The hydraulic oil tank of a slope carrier is emptied through its lid, but the oil must come from the middle of the floor, or the pumps draw air when the machine leans 50°. Design the pipe inside the tank that connects the two.

Datum: the axis of the suction neck, at the tank's top face. The neck is a steel ring with a 32 mm bore that starts 3 mm below the face and ends 45 mm above it. A strainer lies level in the middle of the tank, its axis 146 mm below the datum and pointing at the neck's axis. Its rubber collar suits a 32 mm pipe and slides 20 mm over it; the pipe's end belongs 152 mm from the neck's axis. The strainer must come off through a hand hole, with the pipe staying put.

Its lower part stands in oil, its upper part in the air above, where splashes wet it. We build 60 tanks a year.

Neck and strainer both suit a 32 mm pipe, so the choice is a steel tube of 31.75 × 1.5 mm in S235, which welds to the neck. It is bent once on the tube bender and stays bare, as a film of oil protects it even above the surface, and paint could flake into the pumps.

From the top it drops 91 mm, turns through 90° at a radius of 70 mm, and runs level for 82 mm towards the middle. The sum of radius and level run gives the 152 mm to the strainer. The radius is 2.2 times the diameter, gentle on the flow and on the thin wall.

The upper end reaches 15 mm above the tank's face, so 18 mm of it sits in the neck and holds it square for welding. The straight level end is longer than the collar's 20 mm, so the strainer slides off along it.

CAD program (OpenSCAD, mm):

```openscad
// Pick-up pipe.
// Welded in the oil tank's neck; its strainer stays under the oil on a bank of 50 degrees with the tank two thirds full.
// The origin is the middle of the pipe's upper end, 15 above the tank's top face; z points up, and x towards the strainer.

$fn = 180;
eps = 0.01;

tank = [416, 380, 200];
strainer = [64, 120, 20, 8];
suction_at = [-150, -150];
pick_up = [31.75, 1.5];  // the oil is drawn from the middle of the floor
pick_up_r = 70;
pick_up_z = 54;
pick_up_legs = [tank[2] + 15 - pick_up_z - pick_up_r,
                norm(suction_at) - pick_up_r - strainer[1] / 2];  // down from inside the neck, and along the floor

// a round bar along the pipe's path, longer by over at both ends
module bar(d, over = 0) {
    drop = pick_up_legs[0];
    run = pick_up_legs[1];

    // straight
    translate([0, 0, -drop - eps])
        cylinder(d = d, h = drop + eps + over);

    // bend
    translate([pick_up_r, 0, -drop])
        rotate([90, 0, 0])
            rotate(180)
                rotate_extrude(angle = 90)
                    translate([pick_up_r, 0])
                        circle(d = d);

    // along the floor
    translate([pick_up_r - eps, 0, -drop - pick_up_r])
        rotate([0, 90, 0])
            cylinder(d = d, h = run + eps + over);
}

module make_pick_up() {
    d = pick_up[0];
    wall = pick_up[1];
    difference() {
        bar(d);
        bar(d - 2 * wall, over = 1);
    }
}

make_pick_up();
```
